This is the cylinder and mounting base of a pneumatic gripper. Heights are from its underside, angles from jaw 1.

- Piston: 63 mm bore, 16.5 mm high, 13.5 mm stroke; it stops on the cylinder floor and, at the top, level with the joint face.
- Upper housing: recess 76 mm wide, 4.7 mm deep, round a 45 mm boss; O-ring 73 x 1.5; six M5x35 screws at radius 47, 19° either side of 0, 120 and 240°, reaching 8 mm into it; 4 mm pin, 12 long, at radius 47 and 90°, 5 mm proud. A jaw can pull it up with 2,500 N.
- Adapter plate: M6 from above or M8 from below at radius 45 and 60, 180, 300°; 25 H8 disc; 5 mm pins at radius 45, 30 and 210°.
- Air to 8 bar: two G1/8 ports at 300°, one to each side of the piston; spare M5 ports to the adapter plate, 38.5 mm out along 300° and 12 mm to either side.
- Switches: 4 mm round, upright, radius 47.5, at 0, 120 and 240°.
- Room: 130 mm diameter, 45 mm high.
- 500 a year.

The piston and its stroke take 30 mm, and a 6 mm floor brings the joint to 36 mm. Keeping the bore blind saves a lid and its seal. Over the centring recess 3.4 mm of floor is left; a clamped plate of that thickness across the bore sees about 34 MPa in the middle at 8 bar, so 6061-T6 is ample. Turning and fine-boring from bar suits 500 a year, and hard anodising gives the seal a hard track.

A spigot 75.92 mm across and 4.5 mm high centres the upper housing and carries the O-ring. Air for the top side climbs a 3 mm drilling between bore and O-ring groove, with about 1.2 mm of metal each side below the lead-in, and enters through a notch in the spigot. A 20° lead-in, 3.8 mm long, lets the piston seal in below that notch. Screw heads are sunk 9 mm, clear of the adapter plate. The pin stands on a shoulder 7 mm down. The switch slots are round with a 3 mm mouth, so a switch can't fall out sideways.

CAD program (CadQuery, mm):

```python
"""Lower housing."""

from math import atan2, degrees, sqrt
import cadquery as cq

JAW_ANGLES = (0, 120, 240)
SCALLOP_ANGLES = tuple(a + 60 for a in JAW_ANGLES)
PORT_ANGLE = SCALLOP_ANGLES[2]
LEAD = 0.3  # chamfer on the mouths of seats and threads
EDGE, JOINT_EDGE = 0.3, 0.1  # chamfer on outer edges; the housings meet in a hairline
PITCH = {3: 0.5, 5: 0.8, 6: 1, 8: 1.25}  # ISO 261 coarse threads
TAP_DRILL = {3: 2.5, 5: 4.2, 6: 5, 8: 6.8}
RUN_OUT = 2  # pitches that a blind hole is drilled beyond its thread
BODY_D = 116
FLAT_R = 54  # the three jaw flats and the port flat
LOWER_H = 36
MOUNT_R, MOUNT_D = 45, TAP_DRILL[8]  # M6 from above, or M8 from below
MOUNT_THREAD = 16
SENSOR_R, SENSOR_D, SENSOR_MOUTH = 47.5, 4.3, 3  # C-slot for 4 mm round cylinder switches
TIE_R, TIE_SPREAD = 47, 19  # housing screws, a pair under each jaw
TIE_ANGLES = tuple(a + side * TIE_SPREAD for a in JAW_ANGLES for side in (-1, 1))
TIE_D = 5.5
TIE_HEAD_D = 9.5
TIE_HEAD_DEPTH = 9
PIN_R = 47
PIN_ANGLE = 90
PIN_D = 4
PIN_SET = 7  # it stands on a shoulder in an H7 hole of the lower housing
REAM_STOCK, REAM_ROOM = 0.3, 1  # a reamed hole is drilled this much smaller and deeper
SPIGOT_D, SPIGOT_H, SPIGOT_PLAY = 76, 4.5, 0.08  # centres the upper housing
BORE_D, FLOOR_T = 63, 6
BORE_LEAD_R, BORE_LEAD_L = 1.4, 3.8  # 20 degree lead-in, which the piston seal meets only below the riser's notch
SPIGOT_GROOVE_D, SPIGOT_GROOVE_W, SPIGOT_GROOVE_Z = 73.7, 2, 2.5  # squeezes its O-ring by 23%
CENTRING_D, CENTRING_DEPTH = 25, 2.6  # H8, for the SLZZ-25 centring disc
BASE_PIN_ANGLES = (PORT_ANGLE - 90, PORT_ANGLE + 90)
BASE_PIN_D, BASE_PIN_DEPTH = 5, 6  # H8, for ISO 8734 pins on the mounting circle
PORT_Y, PORT_Z = 12, 12  # the port at -y opens the jaws, the one at +y closes them
PORT_D = 9.728
PORT_THREAD = 8
PORT_DRILL, PORT_DEPTH = 8.8, 10
DUCT_D, DUCT_Z = {-1: 2, 1: 1.7}, 10  # the ducts are the throttles that set the stroke time
RISER_R, RISER_D, RISER_NOTCH = 34.2, 3, 2  # closing air rises inside the spigot's seal
RISER_X = sqrt(RISER_R**2 - PORT_Y**2)
DUCT_END = {-1: 28, 1: RISER_X + 0.5}  # where each port's duct ends, from the axis
UNDER_PORT_X, UNDER_PORT_THREAD = 38.5, 11.2  # spare M5 ports for air from an adapter plate
UNDER_SEAT_D, UNDER_SEAT_DEPTH = 10, 3  # sinks the head of the screw that closes each
UNDER_GLAND_D, UNDER_GLAND_DEPTH = 7.5, 0.8  # squeezes the O-ring under that head by 20%
AXIS = (0, 0, 0), (0, 0, 1)
FLIP = cq.Location((0, 0, 0), (1, 0, 0), 180)
SIDEWAYS = cq.Location((0, 0, 0), (0, 1, 0), 90)


def about(angle, x=0, y=0, z=0):
    """A place in the frame of the jaw or flat that lies at this angle round the axis."""
    return cq.Location((0, 0, 0), (0, 0, 1), angle) * cq.Location((x, y, z))


def hole(body, places, d, depth, lead=0):
    """A hole down from each place, with a chamfer at its mouth."""
    spots = body.pushPoints(places)
    if lead:
        return spots.cskHole(d, d + 2 * lead, 90, depth)
    return spots.hole(d, depth)


def tapped_hole(body, places, size, depth, lead=LEAD):
    """A blind metric thread with its run-out."""
    body = hole(body, places, size, depth, lead)
    return hole(body, places, TAP_DRILL[size], depth + RUN_OUT * PITCH[size])


def reamed_hole(body, places, d, depth):
    """A blind pin hole with the room that its reamer needs."""
    body = hole(body, places, d, depth, LEAD)
    return hole(body, places, d - REAM_STOCK, depth + REAM_ROOM)


spigot_r, top = (SPIGOT_D - SPIGOT_PLAY) / 2, LOWER_H + SPIGOT_H

housing = cq.Workplane("XY").circle(BODY_D / 2).extrude(LOWER_H)
flat = (
    cq.Workplane("XY")
    .box(BODY_D, BODY_D, LOWER_H, centered=(False, True, False))
    .translate((FLAT_R, 0, 0))
)
for a in (*JAW_ANGLES, PORT_ANGLE):
    housing = housing.cut(flat.rotate(*AXIS, a))
housing = housing.faces("<Z").edges().chamfer(EDGE)
housing = housing.faces(">Z").edges().chamfer(JOINT_EDGE)

# Spigot with its O-ring groove
spigot = (
    cq.Workplane("XY", origin=(0, 0, LOWER_H))
    .circle(spigot_r)
    .extrude(SPIGOT_H)
    .faces(">Z")
    .edges()
    .chamfer(LEAD)
)
groove = (
    cq.Workplane("XY", origin=(0, 0, LOWER_H + SPIGOT_GROOVE_Z - SPIGOT_GROOVE_W / 2))
    .circle(SPIGOT_GROOVE_D / 2 + SPIGOT_H)
    .circle(SPIGOT_GROOVE_D / 2)
    .extrude(SPIGOT_GROOVE_W)
)
housing = housing.union(spigot).cut(groove)

# Cylinder bore
bore = (
    cq.Workplane("XZ")
    .polyline(
        [
            (0, FLOOR_T),
            (BORE_D / 2, FLOOR_T),
            (BORE_D / 2, top - BORE_LEAD_L),
            (BORE_D / 2 + BORE_LEAD_R, top),
            (0, top),
        ]
    )
    .close()
    .revolve(360, (0, 0), (0, 1))
)
housing = housing.cut(bore)

# Sensor slots
slot = (
    cq.Workplane("XY", origin=(SENSOR_R, 0, 0))
    .circle(SENSOR_D / 2)
    .extrude(LOWER_H)
    .moveTo(FLAT_R / 2, 0)
    .rect(FLAT_R, SENSOR_MOUTH)
    .extrude(LOWER_H)
)
for a in JAW_ANGLES:
    housing = housing.cut(slot.rotate(*AXIS, a))

# Mounting face
housing = (
    hole(housing, [FLIP], CENTRING_D, CENTRING_DEPTH)
    .faces("<Z")
    .edges(cq.selectors.NearestToPointSelector((0, 0, 0)))
    .chamfer(LEAD)
)
mounts = [about(a, MOUNT_R) * FLIP for a in SCALLOP_ANGLES]
housing = hole(housing, mounts, MOUNT_D, LOWER_H)
housing = hole(housing, mounts, 8, MOUNT_THREAD, LEAD)
base_pins = [about(a, MOUNT_R) * FLIP for a in BASE_PIN_ANGLES]
housing = reamed_hole(housing, base_pins, BASE_PIN_D, BASE_PIN_DEPTH)

# Housing screws and clocking pin
ties = [about(a, TIE_R) * FLIP for a in TIE_ANGLES]
housing = hole(housing, ties, TIE_D, LOWER_H)
housing = hole(housing, ties, TIE_HEAD_D, TIE_HEAD_DEPTH, LEAD)
housing = reamed_hole(housing, [about(PIN_ANGLE, PIN_R, 0, LOWER_H)], PIN_D, PIN_SET)

# Working ports, their ducts, and the spare ports underneath
for side, end in DUCT_END.items():
    port = [about(PORT_ANGLE, FLAT_R, side * PORT_Y, PORT_Z) * SIDEWAYS]
    housing = hole(housing, port, PORT_D, PORT_THREAD, LEAD)
    housing = hole(housing, port, PORT_DRILL, PORT_DEPTH)
    duct = [about(PORT_ANGLE, FLAT_R, side * PORT_Y, DUCT_Z) * SIDEWAYS]
    housing = hole(housing, duct, DUCT_D[side], FLAT_R - end)
    under = [about(PORT_ANGLE, UNDER_PORT_X, side * PORT_Y) * FLIP]
    housing = hole(housing, under, UNDER_SEAT_D, UNDER_SEAT_DEPTH)
    housing = hole(housing, under, UNDER_GLAND_D, UNDER_SEAT_DEPTH + UNDER_GLAND_DEPTH)
    housing = tapped_hole(housing, under, 5, UNDER_PORT_THREAD, 0)

# Riser, and the notch that lets its air in above the piston
riser = [about(PORT_ANGLE, RISER_X, PORT_Y, top)]
housing = hole(housing, riser, RISER_D, top - DUCT_Z + RISER_D / 2)
notch = (
    cq.Workplane("XY")
    .box(RISER_R, RISER_D, RISER_NOTCH, centered=(False, True, False))
    .translate((0, 0, top - RISER_NOTCH))
    .rotate(*AXIS, PORT_ANGLE + degrees(atan2(PORT_Y, RISER_X)))
)
housing = housing.cut(notch)

result = housing
```
